Two of these shells, joined on their open faces, form a sealed float that must lift at least 1.2 N and roll along pool walls. The float turns on a fixed 3 mm spindle between two eyes whose inner faces are 60 mm apart, and a cross-brace, 47 mm from the spindle's axis at its nearest over that width, limits its radius; it works up to 1.2 m under chlorinated water, lies in the sun between uses, and must never fill. Each cleaner takes one float, so 40,000 shells are made a year.

The float is 72 mm across and 58 wide, which leaves 1 mm at each eye. It displaces 191 cm³ and weighs 54 g in PP, so it lifts 1.34 N. PP is lighter than water and welds well. Injection moulding gives a dome with a 3.5 mm wall that swells smoothly to 4.3 mm at the shoulder. The shoulder cools last and sets the cycle; a slight sink there does the float no harm.

The spindle must run right through without letting water in, so each shell has its own central tube, and tube and rim are welded together in one go. Both end in flat lands with 0.6 mm of extra stock for a hot plate. A groove outside the rim and a wider bore in the tube are there for the bead that the weld squeezes out. The groove is 1.3 mm deep and 2.6 mm wide, and holds 1.7 mm² in section. That is enough: 0.6 mm off each 2.2 mm rim makes 2.6 mm² of bead, and about half of it, 1.3 mm², goes outward. A groove 1 mm deep and 2 mm wide would leave rims of 2.5 mm, which send 1.5 mm² outward, and would hold only 1 mm² of it. The rest would stand proud of the band that rolls on the wall.

Only a short length near the outer face runs on the spindle, in a 3.4 mm bore. The edge is a nearly straight band, so the float rolls on a wall, and the dome rounds off from there.

CAD program (CadQuery, mm):

```python
"""Float half. A dome with a tube for the spindle. Rim and tube end in flat lands with stock for the hot plate; the seam's groove and the tube's wide bore take the bead."""

import cadquery as cq

MELT = 0.6
PIN_D = 3
SPINDLE_PLAY = 0.4
FLOAT_R, FLOAT_Y, FLOAT_BAND, FLOAT_FACE_R, FLOAT_WALL, FLOAT_SEAM = 36, 29, 6, 6, 3.5, 1.3
FLOAT_TUBE_R, FLOAT_TUBE_BORE_R = 5.4, 2.8


def turned(points):
    """A solid of revolution about z, from its half section (radius, height)."""
    return cq.Workplane("XZ").polyline(points).close().revolve(360, (0, 0), (0, 1))


def float_dome(inset):
    """Half of the float along z, inset from its skin."""
    r, top = FLOAT_R - inset, FLOAT_Y - inset
    seam = [(r, 0)] if inset else [(r - FLOAT_SEAM, 0), (r, FLOAT_SEAM)]
    return (
        cq.Workplane("XZ")
        .polyline([(FLOAT_FACE_R, top), (0, top), (0, 0), *seam, (r - 0.15, FLOAT_BAND)])
        .bezier([(r - 0.15, FLOAT_BAND), (r - 0.5, top - 6), (r - 11, top), (FLOAT_FACE_R, top)])
        .close()
        .revolve(360, (0, 0), (0, 1))
        .rotate((0, 0, 0), (0, 0, 1), 90)
    )


bearing_z = FLOAT_Y - FLOAT_WALL - 1
bore_r = (PIN_D + SPINDLE_PLAY) / 2

tube = cq.Workplane(obj=cq.Solid.makeCone(FLOAT_TUBE_R - 0.3, FLOAT_TUBE_R, FLOAT_Y - 1))
tube_bore = cq.Workplane(obj=cq.Solid.makeCone(FLOAT_TUBE_BORE_R, FLOAT_TUBE_BORE_R - 0.3, bearing_z))
rim_land = cq.Workplane("XY").circle(FLOAT_R - FLOAT_SEAM).circle(FLOAT_R - FLOAT_WALL).extrude(-MELT)
tube_land = cq.Workplane("XY").circle(FLOAT_TUBE_R - 0.3).circle(FLOAT_TUBE_BORE_R).extrude(-MELT)
bearing = turned([(0, bearing_z - 0.8), (bore_r + 0.8, bearing_z - 0.8), (bore_r + 0.8, bearing_z), (bore_r, bearing_z + 0.8), (bore_r, FLOAT_Y - 0.6), (bore_r + 0.6, FLOAT_Y), (0, FLOAT_Y)])

half = (
    float_dome(0)
    .cut(float_dome(FLOAT_WALL))
    .union(tube)
    .cut(tube_bore)
    .union(rim_land)
    .union(tube_land)
    .cut(bearing)
)

result = half
```
